One motor turns a row of geared drill spindles. This part takes its torque down into the gear case and drives the first spindle at equal speed.

Heights are from the case's underside, on the part's axis.

- Bottom: needle bearing, 20 bore, from 0 to 20, then a 21 bore up to 30.
- From 30 to 144: the gear chamber, 38 across. Above it: a 25 bore.
- Top: ball bearing 20 x 32 x 7, from 278 to 285.
- The motor's tongue, 6.25 thick and 17 wide, comes down to 290.5.
- The first spindle's axis is 32 away. Its gear has module 1, 32 teeth and 20 degrees. That gear lies from 82 to 142, or 50 lower while drilling.
- Torque 4.5 Nm, peak 9, at 3,600 rpm, in grease.
- 60 a year.

Equal speed at 32 mm centres means the same gear: module 1, 32 teeth. I cut it in one piece with the shaft from 16MnCr5, turned, hobbed, case hardened and ground, since the lower journal is itself the needle bearing's race.

The gear runs from 57 to 117. The mating gear overlaps it by 35 mm both raised and lowered, so the tooth load is the same in either position. At peak the tooth sees 562 N, about 45 MPa.

The bearings are far apart, so the shaft is 23 mm thick between them, all that the 25 mm bore allows. It bends about 0.03 mm at 4.5 Nm.

The 19.96 journal runs free in the needles. The upper seat, 20.01, is a press fit against a shoulder at 278. A collar at 30.2 stops the shaft from dropping. A 6.35 slot, 10 deep with a round bottom, takes the motor's tongue and lets it slide in from above.

The part in FreeCAD (millimetres):

```python
"""Input shaft."""

import math
import FreeCAD as App
import Part
from FreeCAD import Vector

UP = Vector(0, 0, 1)
RIGHT = Vector(1, 0, 0)


def polar(radius, angle, z=0):
    return Vector(radius * math.cos(math.radians(angle)), radius * math.sin(math.radians(angle)), z)


GEAR_TEETH = 32
GEAR_MODULE = 1
BACKLASH = 0.1
CHAMBER_Z = (30, 144)
CASE_TOP = 285
NEEDLE_BORE = 20
JOURNAL = NEEDLE_BORE - 0.04
INPUT_GEAR_Z = (57, 117)
INPUT_SEAT, INPUT_BEARING, TANG = 20, (32, 7), 6.35


def path(corners):
    """Straight edges through corners (r, z) in the XZ plane."""
    return Part.makePolygon([Vector(r, 0, z) for r, z in corners]).Edges


def arc(*points):
    return Part.Arc(*points).toShape()


def gear_outline(z):
    """Involute spur gear, 20 degrees, with a tooth on +x."""
    pitch_r = GEAR_MODULE * GEAR_TEETH / 2
    base_r, root_r, tip_r = pitch_r * math.cos(math.radians(20)), pitch_r - 1.25 * GEAR_MODULE, pitch_r + GEAR_MODULE

    def half_angle(r):
        pressure = math.acos(min(base_r / r, 1))
        return math.degrees((math.pi * GEAR_MODULE / 2 - BACKLASH) / (2 * pitch_r) + math.tan(math.radians(20)) - math.radians(20) - math.tan(pressure) + pressure)

    flank, step = (base_r, pitch_r, tip_r), 360 / GEAR_TEETH
    edges = []
    for middle in (k * step for k in range(GEAR_TEETH)):
        rising, falling = ([polar(r, middle + side * half_angle(r), z) for r in flank] for side in (-1, 1))
        edges.append(arc(*rising))
        edges.append(Part.makeLine(rising[-1], falling[-1]))
        edges.append(arc(*reversed(falling)))
        edges += Part.makePolygon([falling[0],
                                   polar(root_r, middle + half_angle(base_r), z),
                                   polar(root_r, middle + step - half_angle(base_r), z),
                                   polar(base_r, middle + step - half_angle(base_r), z)]).Edges
    return Part.Face(Part.Wire(edges))


GEAR_CORE = 14
GEAR_FILLET = 0.8
INPUT_TOP, INPUT_COLLAR, INPUT_R, TANG_L = CASE_TOP + 12, CHAMBER_Z[0] + 0.2, 11.5, 10

shoulder = CASE_TOP - INPUT_BEARING[1]
gear_bottom, gear_top = INPUT_GEAR_Z
fillet_r = INPUT_R + GEAR_FILLET
fillet_mid = GEAR_FILLET * (1 - math.sqrt(0.5))

# Shaft profile, with the fillets at both ends of the gear
edges = path([(0, 1), (JOURNAL / 2 - 0.5, 1), (JOURNAL / 2, 1.5), (JOURNAL / 2, INPUT_COLLAR), (INPUT_R, INPUT_COLLAR),
              (INPUT_R, gear_bottom - GEAR_FILLET)])
edges.append(arc(Vector(INPUT_R, 0, gear_bottom - GEAR_FILLET),
                 Vector(INPUT_R + fillet_mid, 0, gear_bottom - fillet_mid),
                 Vector(fillet_r, 0, gear_bottom)))
edges += path([(fillet_r, gear_bottom), (GEAR_CORE, gear_bottom), (GEAR_CORE, gear_top), (fillet_r, gear_top)])
edges.append(arc(Vector(fillet_r, 0, gear_top),
                 Vector(INPUT_R + fillet_mid, 0, gear_top + fillet_mid),
                 Vector(INPUT_R, 0, gear_top + GEAR_FILLET)))
edges += path([(INPUT_R, gear_top + GEAR_FILLET), (INPUT_R, shoulder),
               (INPUT_SEAT / 2 + 0.005, shoulder),
               (INPUT_SEAT / 2 + 0.005, INPUT_TOP - 0.5), (INPUT_SEAT / 2 - 0.5, INPUT_TOP), (0, INPUT_TOP), (0, 1)])
shaft = Part.Face(Part.Wire(edges)).revolve(Vector(0, 0, 0), UP, 360)

gear = gear_outline(gear_bottom).extrude(UP * (gear_top - gear_bottom))
part = shaft.fuse(gear).removeSplitter()

# Round-bottomed slot for the tang
slot_z = INPUT_TOP - TANG_L + TANG / 2
left, right = Vector(-INPUT_SEAT, -TANG / 2, slot_z), Vector(-INPUT_SEAT, TANG / 2, slot_z)
slot_edges = [arc(left, Vector(-INPUT_SEAT, 0, INPUT_TOP - TANG_L), right)]
slot_edges += Part.makePolygon([right, Vector(-INPUT_SEAT, TANG / 2, INPUT_TOP),
                                Vector(-INPUT_SEAT, -TANG / 2, INPUT_TOP), left]).Edges
slot = Part.Face(Part.Wire(slot_edges)).extrude(RIGHT * (2 * INPUT_SEAT))

result = part.cut(slot)
Part.show(result)
```
